Two parallel belt drives, about a metre apart, must turn as one. The shaft between them is yours; the couplings are bought.

From the middle of the gap, each coupling starts at 428.5 mm with a clamp hub of 16 mm bore, 18.5 mm long. Behind it are 17 mm of free room, 20 mm across, and then a second hub with a 14 mm bore that grips the drive's stub. To take the shaft out, a mechanic slackens the hubs and slides each coupling 18 mm toward the middle, along the shaft.

In normal work the shaft passes 1.5 Nm at up to 600 rpm. If one side jams it may see 19 Nm. The far belt, at 19.1 mm radius, may lag by 0.1 mm at most in normal work. Damp overspray settles on everything. 80 a year.

Lag decides whether the 16 mm bore can be used as it stands. A plain 16 mm steel bar, 890 mm long, twists 1,500 x 890 / (80,000 x 6,434) = 0.0026 rad at 1.5 Nm. That is 0.05 mm at the belt. A 12 mm shaft would lag three times as much and fail.

The same bar whirls near 2,400 rpm, four times its top speed, and a 19 Nm jam stresses it to only 24 MPa.

The length comes from service. Each end enters its clamp hub by 16.5 mm, not the full 18.5 mm. That leaves 19 mm before it meets the second hub, and the coupling needs 18 mm to come off its stub.

It is ground C45 bar, turned to length with 0.5 mm chamfers. It has no keyways, so the two drives can be set to each other before clamping. Chrome keeps it from rusting, so the couplings still slide.

The model, in OpenSCAD:

```openscad
// Link shaft.

$fn = 96;

SPAN = 1036;
LEAD_IN = 0.5;
WIDTH = 65;
SIDE = WIDTH / 2;
LINK_D = 16;  // ground bar, h6
HUB_L = 18.5;
DISC_GAP = 3;
RING_L = 11;
COUPLING_GAP = 3;
COUPLING_L = 2 * (HUB_L + DISC_GAP) + RING_L;
COUPLING_X = SPAN / 2 - SIDE - COUPLING_GAP;
LINK_GRIP = 16.5;  // leaves room to slide each coupling back off its stub and lift the shaft out
LINK_L = 2 * (COUPLING_X - COUPLING_L + LINK_GRIP);

module chamfered_bar(d, l, c) {
    r = d / 2;
    rotate_extrude()
        polygon([
            [0, -l / 2],
            [r - c, -l / 2],
            [r, -l / 2 + c],
            [r, l / 2 - c],
            [r - c, l / 2],
            [0, l / 2]
        ]);
}

chamfered_bar(LINK_D, LINK_L, LEAD_IN);
```
